Two pins, one at each end of an upright axis, carry a door in a miniature cabinet with two doors: 12,000 a year. For the lower pin, take the cupboard's floor as datum. Below it is a blind hole 0.85 mm across and 3.5 deep, with a countersink 0.6 deep; above it the door's hole is 0.9 mm for 1 mm, then 0.7 up to 3.4, and must grip the pin. For the upper pin the datum is the door's top edge. Below it is a blind 0.85 mm hole 3 mm deep; above it come a 0.5 mm gap and a 0.9 mm running hole 3.5 deep. A finger on the knob puts up to 6 N sideways on either pin, and one low on the fully open door up to 11.5 N on the lower. The pins are glued into the 0.85 mm holes; the door turns at their other ends. The same pin should serve both places.

One length has to suit both ends. At 6.5 mm the lower pin stands 3 mm into the door, and the upper one reaches 3 mm into its running hole; neither touches the far end.

The diameter is 0.8 mm, a stock wire size. It runs freely in 0.9 and is gripped in 0.7. Under 6 N the lower pin bends over about 2.5 mm, from the foot of the countersink to the middle of the grip: 15 / 0.05 = 300 MPa. Drawn brass wire yields near 400, so it would hold, where a wooden dowel would break. At 11.5 N the pin sees 575, over 40% above that yield, and brass may bend. The pin is therefore of stainless spring wire, which yields above 1000 MPa and holds under both loads.

The pins are cut from straightened 1.4310 stainless spring wire, ground at the ends and tumbled. Both ends have a 0.2 mm chamfer, which brings the tip down to 0.4 mm so that it enters the tight hole without tearing the wood. With both ends alike, the pin cannot be fitted the wrong way round.

CAD program (FreeCAD, mm):

```python
"""Hinge pin, its lower end on z = 0.

The cupboard's floor is at z = 3.5 on the lower pin, the door's top edge at z = 3 on the upper.
"""

import FreeCAD as App
import Part
from FreeCAD import Vector

PIN_D, PIN_L, PIN_LEAD = 0.8, 6.5, 0.2  # stainless spring wire with a lead-in at each end

pin = Part.makeCylinder(PIN_D / 2, PIN_L)
ends = [e for e in pin.Edges if isinstance(e.Curve, Part.Circle)]
pin = pin.makeChamfer(PIN_LEAD, ends)

result = pin
Part.show(result)
```
